Inside a soft plastic thigh cuff, one stiff member must carry the force between a powered leg and the limb. At the drive's 82 N m peak, with the cuff 160 mm below the hip, that is 512 N fore or aft.

Datum: on the leg's flat mounting face on the outboard side, at the middle of the band's four M5 screws; x rearward, square to the cuff's back, z inboard. The thigh's middle is at z = 103.

- Mounting face: six M5 threads in three rows 40 mm apart; the band takes the lower four, at x = ±8 and ±20 mm along the leg. The cuff's 3 mm wall lies between.
- Cuff: its sides lean 1° each for the mould, wider at the front; its inner face at the back is at x = 95; the corner leading there has an 81 mm inside radius.
- Strap clamps: three M4 screws each, at 0 and ±34 mm along the leg, from outside through the cuff; one row at x = −31, the other at the middle of the back.
- A 5 mm pad, 100 mm wide, covers it toward the skin.

The cuff's inboard side must stay flexible. 120 a year.

With the force at the thigh's middle, about 97 mm from the band's side, the bending moment is 512 × 0.097 = 50 N m. A 90 × 5 mm strip of 6061-T6 sees about 165 MPa at the rear pair of screw holes. At 4 mm it would see about 260 MPa, too close to yield.

The blank is laser cut and rolled once, to a mean radius of 79 mm, which follows the cuff's corner. Rolling stretches the outer skin by 2.5 / 79 = 3%, which the T6 temper allows. No tool is needed beyond the rolls.

The band starts ahead of the front strap clamp and ends 12 mm past the middle of the back. So it backs both clamps but leaves the inboard side free to flex.

The M5 holes are countersunk on the skin side, so the pad lies flat. The clamps' M4 threads are cut in the band itself, so no nuts press on the thigh. Holes are drilled in a jig after rolling.

CAD program (FreeCAD, mm):

```python
"""Thigh band. The origin is at the thigh's middle, 103 mm inboard of the brief's datum, and z runs outboard."""

import FreeCAD as App
import Part
from FreeCAD import Vector
from math import cos, radians, tan

Y = Vector(0, 1, 0)
Z = Vector(0, 0, 1)


def grid(us, vs):
    return [(u, v) for u in us for v in vs]


CLEAR = {3: 3.4, 4: 4.5, 5: 5.5, 6: 6.6, 8: 9, 10: 11}
CUFF_SCREWS = grid((-8, 8), (-20, 20))
THIGH_CUFF = (103, 150, -44, 98)
CUFF_WALL = 3
CUFF_DRAFT = 1
CUFF_FLAT = 14
BAND_T = 5
BAND_W = 90
BAND_END = -12
CLAMP_X = 13
CLAMP_SCREWS = grid((0,), (-34, 0, 34))


def on_z(spots, z):
    return [Vector(x, y, z) for x, y in spots]


def holes(points, way, d, depth):
    """Drills that enter at the points, where way points out of the work."""
    return [Part.makeCylinder(d / 2, depth, point, way * -1) for point in points]


def countersunk(points, way, screw, depth):
    """For ISO 10642 heads."""
    small, large = CLEAR[screw] / 2, 1.12 * screw
    heads = [Part.makeCone(large, small, large - small, point, way * -1) for point in points]
    return holes(points, way, CLEAR[screw], depth) + heads


def strip(path, radius, thickness):
    """The edge view of a bent strip, from its middle line."""
    start, corner, end = path
    along = (corner - start).normalize()
    down = (end - corner).normalize()
    # Normals of the two legs, on the outside of the bend
    n1 = Y.cross(along) * -1
    n2 = Y.cross(down) * -1
    middle = (n1 + n2).normalize()
    centre = corner - along * (radius * tan(along.getAngle(down) / 2)) - n1 * radius

    def side(offset):
        r = radius + offset
        return [start + n1 * offset, centre + n1 * r, centre + middle * r, centre + n2 * r, end + n2 * offset]

    a, b = side(thickness / 2), side(-thickness / 2)
    return Part.Face(Part.Wire([
        Part.LineSegment(a[0], a[1]).toShape(),
        Part.Arc(a[1], a[2], a[3]).toShape(),
        Part.LineSegment(a[3], a[4]).toShape(),
        Part.LineSegment(a[4], b[4]).toShape(),
        Part.LineSegment(b[4], b[3]).toShape(),
        Part.Arc(b[3], b[2], b[1]).toShape(),
        Part.LineSegment(b[1], b[0]).toShape(),
        Part.LineSegment(b[0], a[0]).toShape(),
    ]))


def cuff_cheek(cuff):
    """The outer face of the cheek that lies on the leg's mounting face."""
    return App.Placement(Vector(0, 0, cuff[0]), App.Rotation(Y, CUFF_DRAFT))


def cuff_path(cuff, start, turn, inset):
    """Along one cheek from x = start to turn."""
    return [
        Vector(x, 0, cuff[0] - x * tan(radians(CUFF_DRAFT)) - inset / cos(radians(CUFF_DRAFT)))
        for x in (start, turn)
    ]


def cuff_clamps(cuff):
    """Where the straps are clamped to the shell: on the outer cheek and on the back."""
    return [
        cuff_cheek(cuff) * App.Placement(Vector(cuff[2] + CLAMP_X, 0, 0), App.Rotation()),
        App.Placement(Vector(cuff[3], 0, 0), App.Rotation(Y, 90)),
    ]


def cuff_screws(cuff):
    return [cuff_cheek(cuff).multVec(point) for point in on_z(CUFF_SCREWS, -CUFF_WALL - BAND_T)]


def clamp_holes(cuff, d):
    reach = CUFF_WALL + BAND_T
    return [
        Part.makeCylinder(d / 2, 2 * reach, point).transformed(place.toMatrix())
        for place in cuff_clamps(cuff)
        for point in on_z(CLAMP_SCREWS, -reach)
    ]


def cuff_band_path(cuff):
    _, _, front, back = cuff
    inset = CUFF_WALL + BAND_T / 2
    path = cuff_path(cuff, front + 3, back - inset, inset) + [Vector(back - inset, 0, BAND_END)]
    return path, back - CUFF_FLAT - inset + 0.3


def make_cuff_band(cuff):
    """Carries the drive's force from the leg's mounting face to the limb and to both straps."""
    edge = strip(*cuff_band_path(cuff), BAND_T)
    band = edge.translated(Vector(0, -BAND_W / 2, 0)).extrude(Vector(0, BAND_W, 0))
    inward = cuff_cheek(cuff).Rotation.multVec(Z * -1)
    return band.cut(countersunk(cuff_screws(cuff), inward, 5, BAND_T) + clamp_holes(cuff, 4))


result = make_cuff_band(THIGH_CUFF)
Part.show(result)
```
